- 1,000 a year, two per gripper, one on the top face and one on a side.
- Holds a 4 mm barrel sensor that looks at the edge of a moving jaw. The sensor is optional, so the clamp must also stay on with its seat empty.
- Datum: the clamp's screw in mid-adjustment, on the body's face.
- Sensor axis: 6.7 mm along from the screw and 5.7 mm above the face, lying across the clamp.
- Adjustment along the face, to set the switching point: up to 2 mm each way on the side, up to 2 mm outward on top.
- One 4-40 cap screw, 14.3 mm long with a 4.65 mm head, must do all the holding. The thread in the body is 5.8 mm deep. The screw has a nylon patch, and is tightened to 0.4 N m on a sensor but only 0.1 N m with the seat empty.
- Width available: 8 mm, beside the jaw's path.

With one screw for everything, the clamp has to close on the sensor as it is pulled down. A 1.5 mm slit runs from the open end through the seat and past the screw, leaving a 1.6 mm hinge at the heel. Tightening the screw bends the upper half onto the barrel and presses the lower half to the body.

The screw passes through a slot 3 mm wide, long enough for 2 mm of travel each way. The slot's end bites into the hinge, so the hinge is weaker in the middle. 7075-T6 suits it, since it bends further than softer aluminium before it stays bent. It still needs the barrel to stop the upper half: with the seat empty, 0.4 N m would pull with about 700 N at 3.7 mm from the hinge, which makes well over 1,000 MPa there, and 7075-T6 yields at about 500. So an empty clamp gets only 0.1 N m, and the nylon patch keeps its screw from working loose.

The block is 14.1 x 6 x 9.525 mm, which leaves about 4.8 mm of screw in the body. It is milled, the 4.05 mm seat is reamed while the metal is solid, and the slit is sawn last.

CAD program (CadQuery, mm):

```python
"""Sensor clamp."""

import cadquery as cq

LEAD_IN = 0.3
CLAMP_L, CLAMP_W, CLAMP_H, CLAMP_HEEL = 14.1, 6, 9.525, 4.4
SEAT_D, SEAT_X, SEAT_Z = 4.05, 6.7, 5.7
SLIT_W, SLIT_HINGE = 1.5, 1.6
CLAMP_SLOT, CLAMP_TRAVEL = 3, 2  # it slides so far each way to set the switching point

clamp = (
    cq.Workplane("XY", origin=(-CLAMP_HEEL, 0, 0))
    .box(CLAMP_L, CLAMP_W, CLAMP_H, centered=(False, True, False))
    .edges("|Z")
    .chamfer(LEAD_IN)
    .edges(">Z")
    .chamfer(LEAD_IN)
)
seat = (
    cq.Workplane("XZ")
    .moveTo(SEAT_X, SEAT_Z)
    .circle(SEAT_D / 2)
    .extrude(CLAMP_W / 2, both=True)
)
slit = (
    cq.Workplane("XZ")
    .moveTo(SLIT_HINGE - CLAMP_HEEL + CLAMP_L / 2, SEAT_Z)
    .rect(CLAMP_L, SLIT_W)
    .extrude(CLAMP_W / 2, both=True)
)
slot = (
    cq.Workplane("XY")
    .slot2D(2 * CLAMP_TRAVEL + CLAMP_SLOT, CLAMP_SLOT)
    .extrude(CLAMP_H)
)

result = clamp.cut(seat).cut(slit).cut(slot)
```
